Tall gear blanks on a hobbing machine are steadied from above by a centre on an arm. This column guides the arm's slide. Distances are from the table's axis, heights from the bed's top face.

- Bed: flat, 850 mm wide, ending at 1,500 mm.
- Slide: 420 mm tall, its lower edge travelling from 1,190 to 1,690 mm high. It bears on two upright strips at 1,000 mm, each from 180 to 320 mm off the middle, and grips their outer flanks and, at 1,040 mm, the outer 35 mm of their backs.
- Lifting cylinder: upright at 1,140 mm, its 130 mm square foot 680 mm high. The slide's lug, 120 mm wide, reaches back to 1,195 mm. Hoses come from behind.
- Limit switches: two, on the column's side toward the operator (-y), at 1,105 mm, 1,195 and 2,105 mm high. Each is held by two M5 screws, one 56 mm above the other.
- Load: the centre presses down with up to 24 kN (80/45 cylinder, 70 bar) at the table's axis.
- Chip conveyor: crosses from 735 to 1,035 mm, its underside 80 mm high.
- Oil and chips fall around it. Twelve a year.

The centre's reaction lifts the arm far in front of the column, so the column needs depth and a long foot. It is a GJL-300 box of 400 x 560 mm with 18 to 22 mm walls and ribs between four storeys. Foam patterns suit twelve a year and allow such closed rooms; 220 mm holes let the sand out.

The ways are cast on, then hardened and ground. They run from 1,130 to 2,150 mm high, so the slide never overhangs them.

A channel 200 mm wide, open in front and above, takes the cylinder inside the box. The slide's lug has 40 mm on each side and 35 mm behind.

The 45 mm foot reaches 180 mm forward, under the conveyor, which its M24 heads clear by 13 mm. About the foot's rear edge the load tips with 24 kN x 1.5 m = 36 kN m. The front pair of screws, 580 mm from that edge, would hold it alone with 31 kN each; there are six.

The model, in CadQuery:

```python
"""Support column. x = 0 is the table's axis; z = 0 is the floor, 520 mm below the bed's top face."""

import cadquery as cq

DOWEL_D = 16
EYE_D = 20
TABLE_TOP = 1200
STAY_HEIGHT, STAY_RANGE = 865, (390, 890)  # centre point above the table
STAY_TRAVEL = tuple(h - STAY_HEIGHT for h in STAY_RANGE)
WALL, RIB = 22, 18
BED_TAIL = (760, 1500)
BED_LOW = 520
STAY_FACE, STAY_COLUMN_X, STAY_COLUMN_HALF, STAY_COLUMN_TOP = 1000, (1040, 1440), 280, 2670
STAY_WAY_Y, STAY_CYLINDER_X, STAY_FLOOR, STAY_HOSE_Z = (180, 320), 1140, 1200, 1330
STAY_TIP = TABLE_TOP + STAY_HEIGHT
ARM_Z = (120, 540)  # above the centre point
STAY_FOOT, STAY_WAY_Z = 45, (1650, STAY_COLUMN_TOP)
METRIC = {5: (0.8, 5.5, 8.5, 10, 4), 12: (1.75, 13.5, 18, 20, 10), 24: (3, 26, 36, 40, 19)}


def both(half, about=0):
    return (about - half, about + half)


def mid(span):
    return (span[0] + span[1]) / 2


def inset(span, by):
    return (span[0] + by, span[1] - by)


def bays(span, count, rib=RIB):
    """The rooms between evenly spaced ribs."""
    step = (span[1] - span[0] + rib) / count
    return [(span[0] + k * step, span[0] + (k + 1) * step - rib) for k in range(count)]


def grid(us, vs):
    return [(u, v) for u in us for v in vs]


def block(xs, ys, zs):
    return cq.Workplane("XY", origin=(xs[0], ys[0], zs[0])).box(
        xs[1] - xs[0], ys[1] - ys[0], zs[1] - zs[0], centered=False)


def tap_depth(d, length, grip):
    return length - grip + 3 * METRIC[d][0]


STAY_COLUMN_SCREWS = grid((920, 1180, 1440), both(360))
STAY_DOWELS = [(1310, -360), (985, 360)]
STAY_EYES = grid([mid(STAY_COLUMN_X)], both(195))
STAY_SWITCHES = [STAY_TIP + z + travel for z, travel in zip(inset(ARM_Z, 5), STAY_TRAVEL)]
CYLINDER_SCREWS = grid(both(50, STAY_CYLINDER_X), both(50))
STAY_CHANNEL = ((STAY_COLUMN_X[0] - 30, 1230), both(100))


def support_column_casting():
    front, back = STAY_COLUMN_X
    inner, channel, side = STAY_COLUMN_HALF - RIB, STAY_CHANNEL[0][1] + RIB, STAY_CHANNEL[1][1] + RIB
    storeys = bays((BED_LOW + STAY_FOOT, STAY_COLUMN_TOP - RIB), 4)
    foot = block((860, BED_TAIL[1]), both(410), (BED_LOW, BED_LOW + STAY_FOOT)).edges("|Z").fillet(30)
    column = block(STAY_COLUMN_X, both(STAY_COLUMN_HALF), (BED_LOW, STAY_COLUMN_TOP)).edges("|Z and >X").fillet(30)
    way = block((STAY_FACE, front), STAY_WAY_Y, STAY_WAY_Z)
    body = foot.union(column).union(way).union(way.mirror("XZ"))

    # Ribbed storeys round the cylinder's channel, with core holes
    body = body.cut(block(*STAY_CHANNEL, (STAY_FLOOR - 6, STAY_COLUMN_TOP)).edges("|Z").fillet(20))
    body = body.union(block(both(70, STAY_CYLINDER_X), both(70), (STAY_FLOOR - 6, STAY_FLOOR)))
    for zs in storeys:
        room = block((front + WALL, back - RIB), both(inner), zs).edges("|Z and >X").fillet(15)
        core = block((front + WALL, channel), both(side), zs).edges("|Z and >X").fillet(30)
        body = body.cut(room.cut(core))
    body = body.cut(block((front + WALL, 1260), both(130), (storeys[0][0], STAY_FLOOR - 40)))
    body = body.union(
        cq.Workplane("XY", origin=(0, 0, STAY_COLUMN_TOP - 50)).pushPoints(STAY_EYES).circle(56 / 2).extrude(50))
    body = body.cut(
        cq.Workplane("YZ", origin=(back - RIB, 0, 0))
        .pushPoints([(0, mid(zs)) for zs in storeys[1:]]).circle(220 / 2).extrude(RIB))
    body = body.cut(
        cq.Workplane("XY", origin=(mid(STAY_COLUMN_X), 0, BED_LOW)).circle(220 / 2).extrude(STAY_FOOT))
    return body.cut(cq.Workplane("YZ", origin=(1220, 0, STAY_HOSE_Z)).circle(80 / 2).extrude(80))


body = support_column_casting()

# Screws and dowels through the foot
foot_top = cq.Workplane("XY", origin=(0, 0, BED_LOW + STAY_FOOT))
body = body.cut(foot_top.pushPoints(STAY_COLUMN_SCREWS).circle(METRIC[24][1] / 2).extrude(-STAY_FOOT))
body = body.cut(foot_top.pushPoints(STAY_COLUMN_SCREWS).circle(METRIC[24][3] / 2).extrude(-2))
body = body.cut(foot_top.pushPoints(STAY_DOWELS).circle(DOWEL_D / 2).extrude(-STAY_FOOT))

# Tapped holes for the cylinder and the limit switches
body = body.cut(
    cq.Workplane("XY", origin=(0, 0, STAY_FLOOR))
    .pushPoints(CYLINDER_SCREWS).circle(12 / 2).extrude(-tap_depth(12, 40, 20)))
body = body.cut(
    cq.Workplane("XZ", origin=(0, -STAY_COLUMN_HALF, 0))
    .pushPoints([(STAY_COLUMN_X[0] + 65, z + dz) for z in STAY_SWITCHES for dz in both(28)])
    .circle(5 / 2).extrude(-tap_depth(5, 20, 8)))

# Threads for eye bolts
body = body.cut(
    cq.Workplane("XY", origin=(0, 0, STAY_COLUMN_TOP)).pushPoints(STAY_EYES).circle(EYE_D / 2).extrude(-38))

result = body
```
